This is the last gear of a servo, and it carries the output shaft. Heights are from the underside of its lower bearing, a 6 x 10 x 3 mm ball bearing whose inner ring is fixed; the wheel turns with the outer ring.

The driving steel pinion stands 11.25 mm away: 12 teeth, module 0.5, 25 degrees, shift +0.2, full teeth from 2.0 to 7.5 mm. The shaft's foot is 8.22 mm round with two flats 6.02 mm apart and reaches from 3.3 to 6.9 mm, where a shoulder rests on the wheel. A 2 x 5 mm slotted pin must stand up to 9.3 mm, at 5.5 mm radius and square to the flats. It meets fixed stops with 167 N.

Output torque is 0.92 N m in short stalls, both ways. Keep within 8.9 mm radius and between -0.6 and 7.4 mm. Centres scatter by 0.1 mm. We need 100,000 a year.

From the centre distance, 2 x 11.25 / 0.5 - 12 = 33 teeth. They carry 0.92 / 0.00825 = 112 N. A face of 4.8 mm brings the root stress to 112 / (4.8 x 0.5 x 0.4) = 117 MPa, well within 7075-T6 aluminium. The flanks are hard anodised.

Below the teeth a 12.5 mm hub surrounds the bearing. Its 10.01 mm seat slips over the outer ring, and an 8.8 mm relief above keeps the wheel off the inner ring.

The foot's hole is broached with two flats, so the torque doesn't rest on friction. The flats face the stop pin and leave 1.5 mm of metal beside its hole; the round side would leave 0.4 mm. Toward the tooth roots there is 1.1 mm. The pin sits 2.6 mm deep and stands out 2.4 mm.

Each tooth is thinned by 0.09 mm, to take up the coat and the scatter of centres.

CAD program (CadQuery, mm):

```python
"""Output wheel."""

import math
import cadquery as cq

OUTPUT_LASH = 0.09
OUTPUT_WHEEL = 0.5, 33, 25, -0.2, OUTPUT_LASH  # module, teeth, angle, shift, backlash
OUTPUT_WHEEL_Z = 27.9, 32.7
SLIP = 0.01
BEARING_D = 10
BEARING_W = 3
OUTER_RING_BORE = 8.8
BEARING_SEAT = BEARING_D + SLIP
LOW_BEARING_Z = 25.8
OUTPUT_HUB_D = 12.5
RELIEF = 0.3
FOOT_D = 8.2
FOOT_FLATS = 6
STOP_PIN_D = 2
STOP_PIN_IN = 2.6
STOP_R = 5.5
OUTPUT_TEETH = [round(z - LOW_BEARING_Z, 3) for z in OUTPUT_WHEEL_Z]


def level(z):
    return cq.Workplane("XY", origin=(0, 0, z))


def height(span):
    return round(span[1] - span[0], 3)


def tip_d(module, teeth, shift):
    return module * (teeth + 2 * shift + 2)


def root_d(module, teeth, shift):
    return module * (teeth + 2 * shift - 2.5)


def toothed(gear, z):
    """The outline of a gear with one tooth on +x."""
    module, teeth, angle, shift, backlash = gear
    angle, pitch = math.radians(angle), module * teeth / 2
    base = pitch * math.cos(angle)
    root, tip = root_d(module, teeth, shift) / 2, tip_d(module, teeth, shift) / 2
    thickness = module * (math.pi / 2 + 2 * shift * math.tan(angle)) - backlash

    def polar(r, turn):
        return r * math.cos(turn), r * math.sin(turn)

    def flank(r, side, turn):
        roll = math.acos(min(base / r, 1))
        half = thickness / 2 / pitch + math.tan(angle) - angle - math.tan(roll) + roll
        return polar(r, turn + side * half)

    foot, step = root + module / 4, 2 * math.pi / teeth
    radii = [foot + (tip - foot) * k / 4 for k in range(5)]
    outline = level(z).moveTo(*flank(foot, -1, 0))
    for k in range(teeth):
        turn = k * step
        outline = (
            outline
            .spline([flank(r, -1, turn) for r in radii[1:]], includeCurrent=True)
            .threePointArc(polar(tip, turn), flank(tip, 1, turn))
            .spline([flank(r, 1, turn) for r in radii[-2::-1]], includeCurrent=True)
            .threePointArc(polar(root, turn + step / 2), flank(foot, -1, turn + step))
        )
    return outline.close()


def foot_hole(depth):
    """The round with two flats by which the output shaft sits in its wheel, either way round; the flats face the stop pin."""
    flats = level(0).rect(FOOT_FLATS, 2 * FOOT_D).extrude(depth)
    return level(0).circle(FOOT_D / 2).extrude(depth).intersect(flats)


wheel = toothed(OUTPUT_WHEEL, OUTPUT_TEETH[0]).extrude(height(OUTPUT_TEETH))
wheel = wheel.union(level(0).circle(OUTPUT_HUB_D / 2).extrude(OUTPUT_TEETH[0]))
wheel = wheel.cut(level(0).circle(BEARING_SEAT / 2).extrude(BEARING_W))  # seat of the lower bearing
wheel = wheel.cut(level(0).circle(OUTER_RING_BORE / 2).extrude(BEARING_W + RELIEF))
wheel = wheel.cut(foot_hole(OUTPUT_TEETH[1]))
wheel = wheel.cut(level(OUTPUT_TEETH[1]).center(STOP_R, 0).circle(STOP_PIN_D / 2).extrude(-STOP_PIN_IN))

result = wheel
```
